This is the inner cover of a toy robot's left leg, clamped with its outer mate round a link that carries all the load and rocks 5 degrees each way about the front hip pin (100,000 a year). In mm from the robot's middle plane and the hip pins' height, the seam with the outer cover lies 27.6 out at the hip and leans outward 4.3 degrees going down, with three 5.2 bosses standing 1.2 past it at y/z −23/−37, −22.5/−82 and 18.6/−62 (y is to the back). The link has 3 mm pegs at y −10, z −22 and −70, from a shoulder 22.6 out to 19.6; hip bosses at y ±10, z 0 (7.6 across in front, cut flat at y −13.3, and 6.2 behind) and an 11.4 crank boss at y 0, z 15 reach in from the middle to 21 and 25.4 out; a guide link 7 wide hangs from the rear hip pin, parallel to the first link, and shifts 1.8 up and down inside the covers; the boot's collar, y −23 to 22.5, tops out at z −99 and stays level. Keep 3 clear of the middle plane, and 12 above z −6.

A cover that bears no load can be thin, so this is an ABS moulding with a 1.2 mm skin, opening sideways.

Two sleeves of 5.4 mm with 3.1 mm bores slip over the link's pegs and rest on their shoulders. Together with the outer cover they grip the link from both sides, so the shell follows it exactly.

The hip bosses must pass through the inner face while the leg rocks. A notch 27.7 mm wide, open at the top and starting 5.3 mm below the pins, leaves them free. The shell ends 7.5 mm above the pins, under the crank boss.

At the bottom the hem runs down to 107 mm below the hip. It covers the boot's collar by up to 8 mm, and the shell is wide enough there for the collar to tilt inside it.

Three sockets locate the outer cover's bosses. The screws go in from this side, where the other leg hides their heads. A panel raised by 1.2 mm decorates the shin and is hollowed behind, so the wall stays even.

The model, in CadQuery:

```python
"""Left leg inner."""

import math
import cadquery as cq

LINK_X, LINK_Y = 27.6, 10  # both links hang so far out; the one that carries the covers so far ahead of y 0, the guide link so far behind it
SPLAY = 4.3  # of the seam of leg and boot
SKIN, COVER, WALL = 1.3, 1.2, 1.6  # the sculpted shells, those that only cover the legs, the walls that bear
DRAFT, PIN_DRAFT = 0.7, 0.55
RELIEF = 1.2  # height of the armour plates
LEAD_IN = 0.3
PLAY = 0.2  # of a moulded bearing, across
SNUG = 0.1  # round what lies still in a seat
CLEAR, WELL, BOSS = 2.8, 5.5, 5.2
PILOT_DEPTH = 19  # at most, so that its core pin stays stiff
BOSS_SPIGOT = 1.2  # a boss enters its mate so far, and locates the halves
SCREW_SEAT = BOSS_SPIGOT + WALL  # from the joint to the underside of the head
THIGH = [(-40, -15, 16, 15, 45, 3), (-26, -17, 17, 14, 45.5, 3), (-10, -17, 17, 12.7, 43, 3), (4, -16, 16, 12.5, 39.3, 3), (12, -15, 15, 13, 37, 3)]
SHIN = [(-112, -26.5, 26, 11.5, 60, 3.3), (-105, -29, 28, 7.8, 63.7, 3.3), (-97, -30, 29, 5.8, 65.8, 3.3), (-85, -28, 28, 6.5, 63.5, 3.2),
        (-63, -24.5, 25, 9, 58.5, 3), (-48, -21.5, 23, 11, 55, 3), (-36, -19, 21, 12, 52, 3), (-27, -17.5, 19.5, 12.2, 49.5, 3)]
KNEE_GUARD = [(-60, -21.5, -8, 26, 45, 4), (-56, -26, -4, 22.5, 47.5, 4.2), (-46, -27.5, -1, 18.5, 49, 4.2), (-35, -27.5, 0, 16, 49, 4.2),
              (-29, -27, 0, 18, 48, 4.2), (-24, -24.5, -1, 22.5, 44.5, 4.2)]
THIGH_TOP, KNEE_TOP, SHIN_TOP = 7.5, -26, -30
SHIN_PANEL = [(-8, -39, 4), (9, -39, 4), (15, -91, 4), (-14, -91, 4)]
SHIN_HEM = [(-40, -99), (-28, -103.2, 8), (-20, -107, 12), (10, -107, 20), (24, -103, 20), (40, -99), (40, -120), (-40, -120)]
KNEE_BORDER = [(15, -28), (15.5, -42, 30), (22.5, -62.5, 6), (47.5, -62.5, 6), (51, -45, 30), (50, -28)]
TRIM = 0.6
LEG_SCREWS = [(-23, -37), (-22.5, -82), (18.6, -62)]
LINK_PIN = 3
LINK_PEGS, PEG_SEAT = (-22, -70), 5
SHOULDER = 12  # slope of the shin's top


def tan(degrees):
    return math.tan(math.radians(degrees))


def box(u0, u1, v0, v1, radius=0):
    return [(u0, v0, radius), (u1, v0, radius), (u1, v1, radius), (u0, v1, radius)]


def contour(workplane, outline, grow=0.0):
    """The closed wire through an outline's corners, rounded where they give a radius, and moved outward by grow."""
    points = [cq.Vector(p[0], p[1]) for p in outline]
    way = math.copysign(1, sum(a.cross(b).z for a, b in zip(points, points[1:] + points[:1])))
    for k, p in enumerate(points):
        before, after = p - points[k - 1], points[(k + 1) % len(points)] - p
        a, b = before.normalized(), after.normalized()
        turn = math.atan2(a.cross(b).z, a.dot(b))
        corner = p + (a + b).cross(cq.Vector(0, 0, way)) * (grow / (1 + a.dot(b)))
        radius, lead = outline[k][2] if len(outline[k]) > 2 else 0, abs(math.tan(turn / 2))
        if radius:
            radius = max(min(radius, 0.45 * min(before.Length, after.Length) / lead) + grow * way * math.copysign(1, turn), 0.1)
        start = corner - a * (radius * lead)
        workplane = workplane.lineTo(start.x, start.y) if k else workplane.moveTo(start.x, start.y)
        if radius:
            middle = corner + (b - a).normalized() * (radius * (1 / math.cos(turn / 2) - 1))
            end = corner + b * (radius * lead)
            workplane = workplane.threePointArc((middle.x, middle.y), (end.x, end.y))
    return workplane.close()


def pad(outline, start, end, draft=DRAFT, true=None, grow=0.0):
    """An outline seen from the side, between two places in x. It narrows toward end by its draft, and has its true size at start, or at the place true."""
    true, way = start if true is None else true, math.copysign(1, end - start)
    wires = [contour(cq.Workplane("YZ", origin=(x, 0, 0)), outline, grow - tan(draft) * (x - true) * way).val() for x in (start, end)]
    return cq.Workplane(obj=cq.Solid.makeLoft(wires, True))


def turned(profile, at, start):
    """A profile (along, radius) revolved about an axis that runs from start toward the robot's right."""
    plane = cq.Plane(origin=(start, *at), xDir=(-1, 0, 0), normal=(0, 0.8, -0.6))
    return cq.Workplane(plane).polyline(profile).close().revolve(360, (0, 0, 0), (1, 0, 0))


def post(at, diameter, tip, root, bore=0.0):
    """A round boss that widens from its tip to its root. A bore in it has a lead-in, and its true size 3 further in."""
    length, outer = abs(root - tip), diameter / 2
    inside = [(length, 0), (0, 0)]
    if bore:
        depth = min(length - 0.2, PILOT_DEPTH)
        inside = [(length, 0), (depth, 0), *((z, bore / 2 + (3 - z) * tan(PIN_DRAFT)) for z in (depth, LEAD_IN)), (0, bore / 2 + LEAD_IN)]
    return turned([(0, outer), (length, outer + length * tan(DRAFT)), *inside], at, tip)


def hole(at, diameter, mouth, floor):
    """What a core pin leaves: a hole with a lead-in at its mouth, and its true size at its floor."""
    depth, radius = abs(floor - mouth), diameter / 2
    return turned([(-0.2, 0), (-0.2, radius + LEAD_IN + 0.2), (LEAD_IN, radius), (depth, radius), (depth, 0)], at, mouth)


def running(steps):
    """The distance run before each step, and after the last."""
    run = [0]
    for step in steps:
        run.append(run[-1] + step)
    return run


def reached(run, s):
    """The index of the last distance that is not beyond s."""
    return sum(r <= s for r in run) - 1


def blend(rows, count):
    """Rows at even steps, on smooth curves that pass through the given ones and never overshoot them."""
    steps = [math.hypot(b[0] - a[0], max(abs(v - u) for u, v in zip(a[1:5], b[1:5]))) for a, b in zip(rows, rows[1:])]
    rates = [[(v - u) / h for u, v in zip(a, b)] for a, b, h in zip(rows, rows[1:], steps)]
    slopes = [rates[0], *([2 * p * q / (p + q) if p * q > 0 else 0 for p, q in zip(a, b)] for a, b in zip(rates, rates[1:])), rates[-1]]
    run, out = running(steps), []
    for i in range(count):
        s = i * run[-1] / (count - 1)
        k = min(reached(run, s), len(steps) - 1)
        t, h = (s - run[k]) / steps[k], steps[k]
        out.append([(1 + 2 * t) * (1 - t) ** 2 * a + t * (1 - t) ** 2 * h * p + t * t * (3 - 2 * t) * b + t * t * (t - 1) * h * q
                    for a, b, p, q in zip(rows[k], rows[k + 1], slopes[k], slopes[k + 1])])
    return out


def sunk(rows, depth):
    """The rows of the surface that lies depth under the given one; a negative depth lies over it."""
    fine, out = blend(rows, 601), []
    first, last = rows[0][0] + 0.97 * depth, rows[-1][0] - 0.97 * depth
    for row in fine[::25]:
        at = first + (row[0] - rows[0][0]) * (last - first) / (rows[-1][0] - rows[0][0])
        near = [(r, math.sqrt(depth ** 2 - (r[0] - at) ** 2)) for r in fine if abs(r[0] - at) < abs(depth)]
        sizes = [max(r[i] + reach for r, reach in near) if (i % 2 == 1) == (depth > 0) else min(r[i] - reach for r, reach in near) for i in range(1, 5)]
        out.append((at, *sizes, row[5]))
    return out


def leg_seam(z):
    return LINK_X - z * tan(SPLAY)


def section(row, past):
    """The inner half of a row's outline. It leans in from the parting for draft, and runs on behind the parting by past."""
    at, low, high, power = row[0], row[1], row[2], row[5]
    rim = leg_seam(at)
    rise = rim - row[3] + past
    lean = min(3 * tan(DRAFT) * rise / (high - low), 0.3)

    def width(h):
        return (1 - lean * h) * max(1 - h ** power, 0) ** (1 / power)

    fine = []
    for k in range(201):
        h = math.sin(k * math.pi / 200) ** (2 / power) if 0 < k < 200 else 0
        u = math.copysign(width(h), 100 - k) / width(past / rise) / 2
        fine.append(cq.Vector(rim - (rise * h - past), (low + high) / 2 + u * (high - low), at))
    run = running((b - a).Length for a, b in zip(fine, fine[1:]))
    points = [fine[0]]
    for k in range(1, 14):
        s = run[-1] * k / 14
        i = reached(run, s)
        points.append(fine[i] + (fine[i + 1] - fine[i]) * ((s - run[i]) / (run[i + 1] - run[i])))
    points.append(fine[-1])
    ways = [(b - a).normalized() * (run[-1] / 14) for a, b in (fine[:2], fine[-2:])]
    curve = cq.Edge.makeSpline(points, tangents=ways, parameters=list(range(15)), scale=False)
    return cq.Wire.assembleEdges([curve, cq.Edge.makeLine(points[-1], points[0])])


def body(rows, depth=0.0, past=4.2):
    """The inner half of a sculpted body, or of the body that lies depth under its surface."""
    wires = [section(row, past + depth / 10) for row in blend(sunk(rows, depth) if depth else rows, 15)]
    return cq.Workplane(obj=cq.Solid.makeLoft(wires))


def beyond():
    """All that lies on the other side of the seam."""
    return cq.Workplane("XZ").polyline([(leg_seam(200), 200), (leg_seam(-200), -200), (200, -200), (200, 200)]).close().extrude(200, both=True)


def above(z, slope=DRAFT):
    return pad(box(-45, 45, z, z + 30), leg_seam(z) - 40, leg_seam(z) + 8, slope, true=leg_seam(z))


def boss(at):
    """A boss inside the half, with a socket for its mate."""
    level = leg_seam(at[1])
    return post(at, WELL + 2.6, level, level - 45).cut(hole(at, BOSS + PLAY, level, level - BOSS_SPIGOT))


def well(at):
    """The hole for a screw and its head."""
    profile = [(0, 0), (0, CLEAR / 2), (SCREW_SEAT, CLEAR / 2), (SCREW_SEAT, WELL / 2), (45, WELL / 2 + (45 - SCREW_SEAT) * tan(DRAFT)), (45, 0)]
    return turned(profile, at, leg_seam(at[1]))


def make_skin():
    border = contour(cq.Workplane("XZ", origin=(0, -9, 0)), KNEE_BORDER).extrude(26)
    hem = leg_seam(-105)
    skin = (
        body(SHIN)
        .union(border.intersect(body(SHIN, -TRIM)))
        .cut(above(SHIN_TOP, SHOULDER))
        .union(body(THIGH, past=2.3).cut(above(THIGH_TOP)))
        .union(body(KNEE_GUARD, past=1.7).cut(above(KNEE_TOP)))
        .union(pad(SHIN_PANEL, 25, 0, 5, true=9).intersect(body(SHIN, -RELIEF)))
        .cut(pad(SHIN_HEM, hem - 40, hem + 12, true=hem))
        .cut(pad(box(-LINK_Y - 3.8, LINK_Y + 3.9, -5.3, 20, 3.5), 24, 0, -DRAFT))  # for the hip frame's bosses
    )
    for at in LEG_SCREWS:
        skin = skin.cut(well(at))
    return skin


def make_room():
    room = (
        body(SHIN, COVER)
        .cut(above(SHIN_TOP - SKIN, SHOULDER))
        .union(body(THIGH, COVER, 2.3))
        .union(body(KNEE_GUARD, COVER, 1.7).cut(above(KNEE_TOP - WALL)))
        .union(pad(SHIN_PANEL, 24, 0, 5, true=9, grow=-COVER).intersect(body(SHIN, COVER - RELIEF)))
        .union(beyond())
    )
    for at in LEG_SCREWS:
        room = room.cut(boss(at))
    for z in LINK_PEGS:
        room = room.cut(post((-LINK_Y, z), 5.4, LINK_X - PEG_SEAT, LINK_X - 45, LINK_PIN + SNUG))
    return room


def make_left_leg_inner():
    return make_skin().cut(make_room())


result = make_left_leg_inner()
```
